Hold down two batteries in a mower that may roll over on a bank. They lie side by side, 343 mm across in all, and weigh 13 kg together. Their tops are level; take these as datum height, and the gap between them as the middle.

Tray flanges on both sides offer 6 mm rods at 189.5 mm from the middle. Spacers on the rods stop your piece 4 mm above the batteries. A foam strip, 20 wide and 6 thick, goes between and is squeezed to fit. The nearest pole boots begin 23 mm behind the line of the rods, and live leads run there, so keep clear.

The worst steady load is the machine on its back; the batteries' centre lies 38.5 ahead of the rods, their rear edges 52 behind. It gets damp. The batteries are changed every few years with ordinary spanners. 400 a year.

A flat bar across both batteries does this. With the machine on its back, the batteries tip round it and lever on the tray with their rear edges, so it carries 128 × 90.5 / 52 = 223 N. Each battery's 111 N acts 103 mm inside its rod, which bends the middle with 11.5 N m.

I take S235, 22 wide and 4 thick: 11,500 / 58.7 = 196 MPa, of 235. A hard landing will bend it, but the rods would still hold it.

The 22 mm width covers the foam strip with 1 mm to spare each side, and keeps the edge 12 mm from the pole boots. Two 6.6 holes, 379 apart, slip over the rods. The ends are rounded about the holes, so no corner can cut a lead. Overall it is 401 long.

A laser cuts it from plate in one pass, with no bends, and powder coating keeps out the damp.

The model, in build123d:

```python
"""Battery clamp. Its underside, z = 0, lies 4 mm above the batteries' tops; x = 0 is the middle, and the rods stand on y = 0."""

from build123d import *

PLATE = 4
M6_HOLE = 6.6
BATTERY_SIZE = (181, 77, 170)
BATTERY_PLAY = 3
TRAY_FLANGE = 26
CLAMP_W = 22
TRAY_HALF = BATTERY_SIZE[2] + 1.5 * BATTERY_PLAY
CLAMP_X = TRAY_HALF + TRAY_FLANGE - CLAMP_W / 2

with BuildPart() as clamp:
    with BuildSketch():
        SlotCenterToCenter(2 * CLAMP_X, CLAMP_W)
        with GridLocations(2 * CLAMP_X, 0, 2, 1):
            Circle(M6_HOLE / 2, mode=Mode.SUBTRACT)
    extrude(amount=PLATE)

result = clamp.part
```
